- Shows a blue signal light at a robot's left front corner and closes the window in the skin there.
- Datum: the robot's middle and the floor.
- Skin: moulded, 3 thick. Its outside is flat 220 ahead of the middle and turns through a 70 radius into a flank about 202 out. Under the window a facet sinks the outside: by up to 1.2 at the lower edge's inner end, fading to nothing about 115 out.
- Window: height 154.5 to 175.5. Its inner end slants from 74 out at the bottom to 90 at the top, and its outer end lies 197 out, round the corner. These sizes hold 158 ahead of the middle; forward of that it narrows by 0.6° a side.
- LEDs 16.7 apart sit about 37 behind the front; single points should not show.
- A reflector comes to within 5.5 of the skin's outer face.
- Wet cloths and knocks from luggage.
- 2,000 a year.

Luggage will hit this corner, so I choose polycarbonate, in an opal grade that scatters the light of single LEDs. Injection moulding gives the curve round the corner in one shot.

The outer face continues the skin's flat and its curve, and the edge leaves 0.2 mm to the window. Above the facet, the lens's lower edge stands up to 1.2 mm proud. The lens goes in from behind. A flange 1.5 thick reaches 3 mm past the window above and below, and also past both ends. It lies against the skin's inner face, sets the lens flush and gives the adhesive its area.

In the lit field the wall is thinned to 2.2 mm, which passes more light than the full 3. A rim a little over 2 mm wide keeps the skin's thickness at the edge.

Skin and flange together are 4.5 deep, so the reflector stays at least 1 mm clear. The lens ends 161 ahead of the middle, part-way round the corner. On the skin's inner face the window's outer end lies 165 to 167 ahead, so the flange laps the skin there by about 4 to 6 mm. If it stopped at 172, it would fall 5 to 7 mm short of that edge, and a wet cloth could press water through the 0.2 mm gap. The adhesive runs round the whole flange without a break, and so closes the gap on every side.

The model, in build123d:

```python
"""Light lens left."""

import functools
import math
from build123d import *

HALF_W, HALF_D, CORNER_R = 205, 220, 70
WALL = 3
SEAM = 0.5
SKIRT_Z = (27.5, 213.5)
SKIRT_SEAM_Y = 32
SKIRT_DRAFT = 0.6
SKIRT_TUCK = 1.5
LIGHT_Z, LIGHT_TIP_X, LIGHT_SLANT, LIGHT_END_X, LENS_END_Y, LENS_T = (155, 175), 75, 15, 197, -161, 2.2  # the flange laps the skin behind the window's outer end
COLLAR_Z = (241, 264)
PILLAR_Y = (-122, 48)
DECK_Z = 195
CUT, KEEP = Mode.SUBTRACT, Mode.INTERSECT


def slope(degrees):
    return math.tan(math.radians(degrees))


def block(x, y, z, mode=Mode.ADD):
    with Locations((min(x), min(y), min(z))):
        Box(*(abs(b - a) for a, b in (x, y, z)), align=Align.MIN, mode=mode)


def prism(plane, corners, length, r=0, taper=0, mode=Mode.ADD):
    with BuildSketch(plane) as outline:
        Polygon(*corners, align=None)
        if r:
            fillet(outline.vertices(), r)
    extrude(outline.sketch, length, dir=plane.z_dir, taper=taper, mode=mode)


def skirt_flank_x(y, z):
    return HALF_W - abs(y - SKIRT_SEAM_Y) * slope(SKIRT_DRAFT) - (SKIRT_Z[1] - z) * slope(SKIRT_TUCK)


@functools.cache
def skirt_body(end, inset=0):
    """The front (end -1) or back (end 1) half of the skirt, drafted from the seam."""
    length = HALF_D - end * SKIRT_SEAM_Y - inset
    with BuildPart() as square:
        for run in (0, length):
            y, less = SKIRT_SEAM_Y + end * run, inset + run * slope(SKIRT_DRAFT)
            flank = [(skirt_flank_x(y, z) - inset, z) for z in (SKIRT_Z[0] + less, SKIRT_Z[1] - less)]
            with BuildSketch(Plane.XZ.offset(-y)):
                Polygon(*flank, *[(-x, z) for x, z in flank[::-1]], align=None)
        loft(ruled=True)
        fillet([e for e in square.edges().group_by(Axis.Y)[0 if end < 0 else -1] if abs(e.center().X) > 1], CORNER_R - inset)
    with BuildPart() as under_pillars:
        add(square.part)
        block((-HALF_W - 1, HALF_W + 1), PILLAR_Y, (DECK_Z, COLLAR_Z[0]), KEEP)
    with BuildPart() as body:
        add(square.part)
        for z, r in zip(SKIRT_Z, (6, 5)):
            fillet([e for e in body.edges() if abs(e.center().Z - z) < 8 and abs(e.center().Y - SKIRT_SEAM_Y) > 1], r - inset)
        if not inset:
            add(under_pillars.part)
    return body.part


@functools.cache
def light_window(grow=0):
    z0, z1, tip = LIGHT_Z[0] - grow - SEAM, LIGHT_Z[1] + grow + SEAM, LIGHT_TIP_X - 2 * (grow + SEAM)
    end = LIGHT_END_X + max(grow, 2 * grow)  # wide enough for the flange, which LENS_END_Y ends
    with BuildPart() as body:
        prism(Plane.XZ.offset(HALF_D - CORNER_R + 8), [(tip, z0), (end, z0), (end, z1), (LIGHT_TIP_X + LIGHT_SLANT - grow / 2, z1)], CORNER_R, 2, SKIRT_DRAFT)
    return body.part


@functools.cache
def make_light_lens_right():
    with BuildPart() as flange:
        add(skirt_body(-1, WALL))
        add(skirt_body(-1, WALL + 1.5), mode=CUT)
        add(light_window(3), mode=KEEP)
    with BuildPart() as channel:
        add(skirt_body(-1, LENS_T))
        add(light_window(-2.5), mode=KEEP)
    with BuildPart() as lens:
        add(skirt_body(-1))
        add(skirt_body(-1, WALL), mode=CUT)
        add(light_window(-0.2), mode=KEEP)
        add(flange.part)
        add(channel.part, mode=CUT)
        block((0, HALF_W), (LENS_END_Y, 0), SKIRT_Z, CUT)
    return lens.part


with BuildPart() as lens:
    add(make_light_lens_right())
    mirror(about=Plane.YZ, mode=Mode.REPLACE)

result = lens.part
```
